Axes: x forward, y left, z up, from the aircraft's datum on its centre plane; millimetres.
- Covers the lower right rear of a pusher aircraft's engine and fairs the engine's pylon down to the fuselage.
- Left half: joins at y = 0, permanently.
- Front cowl: ends at x = −477.7. The pod there is 130 in half width, with its underside at z = 447.
- Top cowl: its lower edge runs through (x, z) = (−483, 507), (−620, 513), (−700, 524), (−738, 550) and (−756, 600). Its M4 screws sit at (−494, 517) and (−690, 533) and need threads 4 below the outer surface.
- Pylon plate: outer face at y = −49.8, with an M4 thread at (−496, 380).
- Fuselage: its ridge falls from about z = 368 at x = −478 to z = 300 at x = −760.
- Keep ahead of x = −820, for the propeller.
- Air load and vibration. Inside are a wrapped silencer and shrouded cylinders. Spilt petrol must run out at the lowest point.
- 40 needed yearly.

This shell blends a rounded pod into a narrow pylon fairing and has to meet five neighbours. Printed PA12 gives that shape, with its bosses, without a tool. It is painted outside.

The wall is 2.2 mm. The rear end of the pod stays open, for the propeller shaft and the cooling air. Towards the front and top cowls the edges leave a 0.6 mm seam, so the cowls come off separately. The foot stands 0.3 to 0.4 mm clear of the fuselage.

Two tabs reach under the top cowl, each with a raised seat and a 5 mm hole for an M4 insert. A 15 mm boss runs inward to the pylon plate. Its screw seats at y = −62, so it clamps 12 mm of solid plastic and the thin skin isn't pulled in.

Spilt petrol leaves by a notch 12 wide and 6 high at the foot's lowest point, where the tail wall meets the fuselage at x = −761 to −757. A 12 mm channel cuts it, with its axis along the fuselage's ridge from (x, z) = (−780, 292) to (−740, 307), so that it passes right through the wall. A channel that stopped at x = −737 would end in the hollow, over 10 mm ahead of the wall, and cut nothing; petrol would be held in beside the hot silencer. Half of the notch lies in each half of the cowl, so the left half's designer is asked for the same channel. How warm the wall gets near the silencer is still to be tested.

CAD program (build123d, mm):

```python
"""Right rear cowl."""

import math
from functools import cache
from build123d import *

BOND = 0.1  # glue line
SEAM = 0.6  # gap round covers
SHELL = 2.5
CHINE_Z = 325
TAIL_JOINT = -570
FUSELAGE = [(-900, 128, 220, 228, 206, 96, 8, 0.6),
            (-760, 172, 266, 300, 156, 104, 25, 0.5),
            (-570, 210, 325, 352, 104, 104, 40, 0.3),
            (-400, 216, 325, 382, 104, 104, 40, 0.1),
            (-240, 216, 325, 404, 104, 104, 40, 0),
            (0, 216, 325, 416, 104, 104, 40, 0),
            (300, 216, 325, 415, 104, 104, 40, 0.2),
            (470, 215, 325, 410, 104, 104, 40, 0.8),
            (600, 207, 325, 405, 109, 98, 45, 1),
            (700, 191, 319, 398, 126, 86, 50, 1),
            (800, 164, 307, 381, 154, 70, 50, 1),
            (880, 130, 294, 354, 184, 52, 44, 1),
            (935, 94, 281, 324, 209, 36, 30, 1),
            (965, 60, 270, 298, 227, 24, 18, 1),
            (984, 22, 259, 272, 243, 11, 8, 1)]
MID_STATIONS = [-590, -570, -520, -460, -400, -320, -240, -160, -80, 0, 100, 200, 300, 370]
AFT_STATIONS = [-900, -860, -810, -760, -700, -640, -600, TAIL_JOINT]
COWL = 2.2
POD = [(-806, 62, 496, 560, 618, 2.1),
       (-790, 76, 482, 556, 623, 2.2),
       (-740, 94, 467, 545, 625, 2.3),
       (-620, 118, 453, 528, 622, 2.5),
       (-480, 130, 447, 517, 622, 2.6),
       (-350, 129, 444, 513, 614, 2.6),
       (-260, 122, 443, 512, 590, 2.6),
       (-200, 114, 445, 512, 559, 2.6),
       (-166, 104, 452, 512, 534, 2.6)]
PYLON = [(-190, 376, -800, 262, 172, 0.6),
         (-210, 393, -766, 294, 128, 0.57),
         (-228, 414, -746, 326, 95, 0.52),
         (-236, 438, -752, 366, 80, 0.47),
         (-232, 466, -772, 422, 77, 0.45),
         (-226, 502, -786, 522, 80, 0.45)]
WING_ROOT, ANHEDRAL, PANEL = 232, 0.75, 2070
CREST_X = -235
WEDGE_X = -360
SKIN_END = -461
TRAILING_X = -546
HINGE_Z = 5
SKIN_END_HALF = 10.3
LEADING = [(0, -14), (350, -27), (850, -51), (1400, -88), (1870, -141), (2070, -170), (2150, -191), (2215, -226), (2280, -282), (2325, -342), (2355, -402), (2370, -440)]
WING_SIDES = {1: (0.13, 46, 33.5), -1: (0.07, 24, 15)}
COWL_JOINT = -478
TOP_COWL = [(-764, 660), (-756, 600), (-738, 550), (-700, 524), (-620, 513), (-483, 507), (-390, 511), (-302, 525), (-250, 539), (-205, 550), (-150, 556)]
TOP_COWL_SCREWS, BROW_SCREW_X = [(-690, 533), (-494, 517), (-388, 521), (-262, 546)], -202
COWL_SCREWS = [(-362, 400), (-496, 380)]
INTAKE_D, INTAKE_AT, INTAKE_ANGLE = 52, (-196, 108, 502), 52
SCREEN_DEEP = 16
SEAT, COVER_BOSS, COVER_PAD = 4, 32, 11
THICK_PLATE = 4.76
BLOCK = (25.4, 90, 38.1)
WING = Pos(0, WING_ROOT, CHINE_Z) * Rot(X=-ANHEDRAL)
CUT, KEEP = Mode.SUBTRACT, Mode.INTERSECT


@cache
def slopes_of(rows):
    gaps = [b[0] - a[0] for a, b in zip(rows, rows[1:])]
    rates = [[(v - u) / h for u, v in zip(a[1:], b[1:])] for a, b, h in zip(rows, rows[1:], gaps)]
    inner = [[3 * (g + h) / ((2 * h + g) / p + (h + 2 * g) / q) if p * q > 0 else 0 for p, q in zip(a, b)] for a, b, g, h in zip(rates, rates[1:], gaps, gaps[1:])]
    return gaps, [rates[0], *inner, rates[-1]]


def table(rows, x):
    """The row at x, on curves that pass through the given rows and never overshoot them."""
    gaps, slopes = slopes_of(tuple(rows))
    if not rows[0][0] <= x <= rows[-1][0]:
        k = 0 if x < rows[0][0] else -1
        return [v + s * (x - rows[k][0]) for v, s in zip(rows[k][1:], slopes[k])]
    k = max(i for i in range(len(gaps)) if rows[i][0] <= x)
    t, h = (x - rows[k][0]) / gaps[k], gaps[k]
    return [(1 + 2 * t) * (1 - t) ** 2 * a + t * (1 - t) ** 2 * h * p + t * t * (3 - 2 * t) * b + t * t * (t - 1) * h * q
            for a, b, p, q in zip(rows[k][1:], rows[k + 1][1:], slopes[k], slopes[k + 1])]


def steps(first, last, count):
    return [first + (last - first) * k / count for k in range(count + 1)]


def chain(*runs):
    """A closed wire. A run of two points is a line, a longer one a spline; lines close the gaps between runs."""
    runs, edges = [[Vector(p) for p in run] for run in runs], []
    for run, following in zip(runs, runs[1:] + runs[:1]):
        if len(run) > 1:
            edges.append(Edge.make_line(*run) if len(run) == 2 else Edge.make_spline(run, parameters=list(range(len(run)))))
        if (run[-1] - following[0]).length > 1e-6:
            edges.append(Edge.make_line(run[-1], following[0]))
    return Wire(edges)


def backward(runs):
    return [run[::-1] for run in runs[::-1]]


def block(x0, x1, y0, y1, z0, z1):
    (x0, x1), (y0, y1), (z0, z1) = sorted((x0, x1)), sorted((y0, y1)), sorted((z0, z1))
    return Solid.make_box(x1 - x0, y1 - y0, z1 - z0, Plane((x0, y0, z0)))


def rod(start, end, d):
    way = Vector(end) - Vector(start)
    return Solid.make_cylinder(d / 2, way.length, Plane(start, z_dir=way))


def deck_z(x, y, depth=0.0, row=lambda x: table(FUSELAGE[2:], x)):
    """The height of the deck, or of a surface that lies so deep under it: a gable with a rounded ridge that swells to a dome at the nose."""
    def height(x, y):
        half, chine, ridge, *_, dome = row(x)
        u = abs(y) / half
        gable = 1 - (math.hypot(u, 0.15) - 0.15) / (math.hypot(1, 0.15) - 0.15)
        return chine + (ridge - chine) * ((1 - dome) * gable + dome * (1 - 0.8 * u ** 2 - 0.2 * u ** 4))
    return height(x, y) - depth * math.hypot(1, height(x + 0.5, y) - height(x - 0.5, y), height(x, y + 0.5) - height(x, y - 0.5))


def bilge(half, chine, belly, flat, radius):
    """Half a section from the belly round the bilge to the chine, as (y, z, outward y, outward z)."""
    slope = math.atan2(chine - belly, half - flat)
    start = flat - radius * math.tan(slope / 2)
    turn = [(start + radius * math.sin(a), belly + radius * (1 - math.cos(a)), math.sin(a), -math.cos(a)) for a in steps(0, slope, 6)]
    return turn + [(half, chine, math.sin(slope), -math.cos(slope))]


def whole_section(x, rows, top, side, below):
    """A closed section of the fuselage, drawn in from the deck, the chine and the hull's inner face."""
    def row(x):
        half, chine, ridge, belly, flat, radius, dome = table(rows, x)
        return half - side, chine, ridge - top, belly + below, flat - below * 0.6, max(radius - below, 2), dome
    half, chine, _, belly, flat, radius, _ = row(x)
    *turn, edge = [(x, y, z) for y, z, *_ in bilge(half, chine, belly, flat, radius)]
    left = [[edge, turn[-1]], turn[::-1]]
    return chain([(x, y, deck_z(x, y, 0, row)) for y in steps(-half, half, 24)], *left, *backward([[(x, -y, z) for x, y, z in run] for run in left]))


@cache
def mid_body(grow=BOND):
    """The outside of deck and hull under the wing and the pylon, with the glue line."""
    return Solid.make_loft([whole_section(x, FUSELAGE[2:], -grow, -1.2 * grow, -SHELL - grow) for x in MID_STATIONS[:-3]])


@cache
def aft_body(wall):
    return Solid.make_loft([whole_section(x, FUSELAGE[:3], wall, 3 * wall if wall > 0 else wall, wall - SHELL) for x in AFT_STATIONS])


@cache
def pod_body(wall, first=POD[0][0], last=POD[-1][0]):
    def section(x):
        row, ahead, behind = table(POD, x), table(POD, x + 0.5), table(POD, x - 0.5)
        half, low, mid, top, full = row
        half, low, top = (row[k] + way * wall * math.hypot(1, ahead[k] - behind[k]) for k, way in ((0, -1), (1, 1), (3, -1)))
        points = []
        for a in steps(-math.pi / 2, 1.5 * math.pi, 32)[:-1]:
            c, s = math.cos(a), math.sin(a)
            far = (abs(c) ** full + abs(s) ** full) ** (-1 / full)
            points.append(Vector(x, half * far * c, mid + (top - mid if s > 0 else mid - low) * far * s))
        return Wire([Edge.make_spline(points, periodic=True, parameters=list(range(33)))])
    return Solid.make_loft([section(first + (last - first) * (0.6 * t + 0.2 * (1 - math.cos(math.pi * t)))) for t in steps(0, 1, 20)])


@cache
def pylon_body(wall):
    def section(k):
        x0, z0, x1, z1, half, widest = table([(i, *row) for i, row in enumerate(PYLON)], k)
        nose, tail, points = Vector(x0 - 2 * wall, 0, z0), Vector(x1 + 2 * wall, 0, z1), []
        for a in steps(0, 2 * math.pi, 24)[:-1]:
            u = (1 - math.cos(a)) / 2
            spot = nose + (tail - nose) * u
            points.append(Vector(spot.X, (half - wall * (1 + 2.5 * max(1 - k / 3, 0) ** 2)) * math.sin(a) * (0.72 + 0.28 * math.sin(math.pi * u ** (math.log(0.5) / math.log(widest)))), spot.Z))
        return Wire([Edge.make_spline(points, periodic=True, parameters=list(range(25)))])
    return Solid.make_loft([section(k) for k in steps(-0.2 * bool(wall), len(PYLON) - 1 + 0.1 * bool(wall), 10)])


def bezier(corners, t):
    while len(corners) > 1:
        corners = [a + (b - a) * t for a, b in zip(corners, corners[1:])]
    return corners[0]


def foil(y, side, depth, lead, crest, wedge, end):
    """One side of an aerofoil, so deep under its surface, as runs from the leading edge over the crest and along the flat wedge. crest, wedge and end are (x, height)."""
    lead, crest, wedge, end = (Vector(x, y, side * z) for x, z in ((lead, 0), crest, wedge, end))
    nose = [lead, lead + Vector(0, 0, 0.62 * crest.Z), crest + Vector(0.55 * (lead.X - crest.X), 0, 0), crest]
    back = [crest, crest + Vector((wedge.X - crest.X) / 3, 0, 0), wedge + (wedge - end) * ((crest.X - wedge.X) / 3 / (wedge.X - end.X)), wedge]
    def sunk(corners, t):
        way = (bezier(corners, t + 1e-4) - bezier(corners, t - 1e-4)).normalized()
        return bezier(corners, t) + Vector(-way.Z, 0, way.X) * (side * depth)
    runs = [[sunk(nose, t * (0.5 + 0.5 * t)) for t in steps(0, 1, 12)], [sunk(back, t) for t in steps(0, 1, 5)]]
    runs[0][0], runs[1][0] = lead - Vector(depth, 0, 0), runs[0][-1]
    last = runs[1][-1]
    return runs + [[last, last + (end - wedge) * ((end.X - last.X) / (end.X - wedge.X))]]


def wedge_z(x, side, depth=0.0):
    """The height of the wing's flat rear part."""
    slope = WING_SIDES[side][0]
    return HINGE_Z + side * (SKIN_END_HALF + slope * (x - SKIN_END) - depth * math.hypot(1, slope))


def crest_z(y, side):
    _, root, tip = WING_SIDES[side]
    return root + (tip - root) * y / PANEL


def wing_foil(y, side, depth, end=SKIN_END, at=None):
    at = y if at is None else at
    return foil(y, side, depth, table(LEADING, at)[0], (CREST_X, crest_z(at, side)), (WEDGE_X, side * wedge_z(WEDGE_X, side)), (end, side * wedge_z(end, side)))


def closed_foil(shape, y, depth, tail=(), **sizes):
    """Both sides of an aerofoil; tail gives the points that carry it on behind the skins' end."""
    return chain(*shape(y, 1, depth, **sizes), *[[p] for p in tail], *backward(shape(y, -1, depth, **sizes)))


def prism(wire, way):
    return Solid.extrude(Face(wire), way)


def facing(at, way, x=None):
    return Plane(at, x_dir=x, z_dir=way).location


def direction(place, way):
    return (place * Pos(*way)).position - place.position


def opposite(place, flat=None):
    """The same place on the other side of the aircraft. flat is the thickness of a plate that has no right and wrong face."""
    flip = lambda v: Vector(v.X, -v.Y, v.Z)
    at, x, z = place.position, direction(place, (1, 0, 0)), direction(place, (0, 0, 1))
    return facing(flip(at), flip(z), flip(x)) if flat is None else facing(flip(at + z * flat), -flip(z), flip(x))


def sides(*places, flat=None):
    return [*places, *(opposite(p, flat) for p in places)]


def on_pod(x, y=None, z=None):
    """A place on the upper left of the pod, given by x and either y or z, with z pointing out of it."""
    def level(x, y, z):
        half, low, mid, top, full = table(POD, x)
        return (abs(y / half) ** full + abs((z - mid) / (top - mid if z > mid else mid - low)) ** full) ** (1 / full)
    half, low, mid, top, full = table(POD, x)
    if y is None:
        y = half * (1 - level(x, 0, z) ** full) ** (1 / full)
    else:
        z = mid + (top - mid) * (1 - abs(y / half) ** full) ** (1 / full)
    return facing((x, y, z), [level(x + a, y + b, z + c) - level(x - a, y - b, z - c) for a, b, c in ((0.5, 0, 0), (0, 0.5, 0), (0, 0, 0.5))])


def screw_tabs(places, opening, d=COVER_BOSS):
    """Tabs that reach from a shell's edge under a flush cover, each with a raised seat and a hole for an M4 insert."""
    relief = lambda p: opening & (p * block(-20, 20, -20, 20, 5, -SEAT - 2))
    return [(p * rod((0, 0, -1.8), (0, 0, -11), d)).cut(relief(p)).fuse(p * rod((0, 0, -SEAT), (0, 0, -8), COVER_PAD)).cut(p * rod((0, 0, 0), (0, 0, -14), 5))
            for p in places]


def portion(whole, inside, outside=None):
    with BuildPart() as piece:
        add(whole)
        add(inside, mode=KEEP)
        if outside:
            add(outside, mode=CUT)
    return piece.part


def left_half(whole):
    return portion(whole, block(-1000, 1000, BOND / 2, 300, 0, 700))


TOP_SEATS = sides(*(on_pod(x, z=z) for x, z in TOP_COWL_SCREWS)) + [on_pod(BROW_SCREW_X, 0)]
PYLON_FACE, COWL_SEAT = BLOCK[1] / 2 + THICK_PLATE, 62
INTAKES = sides(facing(INTAKE_AT, (math.cos(math.radians(INTAKE_ANGLE)), math.sin(math.radians(INTAKE_ANGLE)), 0), (0, 0, 1)) * Pos(Z=-SCREEN_DEEP))


def top_prism(grow=0.0):
    points = [Vector(x, -200, z) for x, z in TOP_COWL]
    ways = [(points[min(k + 1, len(points) - 1)] - points[max(k - 1, 0)]).normalized() for k in range(len(points))]
    edge = [p + Vector(w.Z, 0, -w.X) * grow for p, w in zip(points, ways)]
    return prism(Wire([Edge.make_spline(edge), *Wire.make_polygon([edge[-1], (edge[-1].X, -200, edge[0].Z), edge[0]], close=False).edges()]), (0, 400, 0))


@cache
def lower_cowl():
    """The pod's lower part with the pylon's fairing, standing on deck and tail cone."""
    with BuildPart() as cowl:
        add([pod_body(0), pylon_body(0)])
        add(pod_body(COWL, POD[0][0] - 1, POD[-1][0] + 1), mode=CUT)
        add(pylon_body(COWL), mode=CUT)
        add(top_prism(SEAM), mode=CUT)
        add(mid_body(0.4) & block(TAIL_JOINT - 0.6, 0, -250, 250, 0, 500), mode=CUT)
        add(aft_body(-0.3) & block(-1000, TAIL_JOINT - 0.5, -250, 250, 0, 500), mode=CUT)
        stub = WING * prism(closed_foil(wing_foil, 0, -0.4, [(TRAILING_X - 1, 0, HINGE_Z + 1.2), (TRAILING_X - 1, 0, HINGE_Z - 1.2)]), (0, -172, 0))
        add([stub, stub.mirror(Plane.XZ)], mode=CUT)
    return max(cowl.part.solids(), key=lambda s: s.volume)


def cowl_part(front):
    x0, x1 = (COWL_JOINT + SEAM / 2, -100) if front else (-900, COWL_JOINT - SEAM / 2)
    x, z = COWL_SCREWS[not front]
    with BuildPart() as cowl:
        add(lower_cowl())
        add(block(x0, x1, -200, 200, 200, 700), mode=KEEP)
        add(screw_tabs([p for p in TOP_SEATS if x0 < p.position.X < x1], top_prism(SEAM), 28))
        for way in (1, -1):
            add(rod((x, way * PYLON_FACE, z), (x, way * 130, z), 15) & pylon_body(COWL / 2))
            add([rod((x, way * COWL_SEAT, z), (x, way * 140, z), 9), rod((x, way * 40, z), (x, way * 70, z), 4.5)], mode=CUT)
        for seat in INTAKES if front else ():  # a short duct, with a ledge for the screen
            add(seat * rod((0, 0, 46), (0, 0, -COWL), INTAKE_D + 2 * COWL) & pod_body(COWL / 2, last=POD[-1][0] - 1))
            add([seat * rod((0, 0, 46), (0, 0, z), d) for z, d in ((-BOND, INTAKE_D), (-2 * COWL, INTAKE_D - 5))], mode=CUT)
    return cowl.part


@cache
def rear_cowl_half():
    # Spilt petrol leaves by a notch at the lowest point of the foot; its channel follows the fuselage's ridge through the tail wall
    return left_half(cowl_part(False).cut(rod((-780, 0, 292), (-740, 0, 307), 12)))


part = rear_cowl_half()

with BuildPart() as twin:
    add(part.mirror(Plane.XZ))

result = twin.part
```
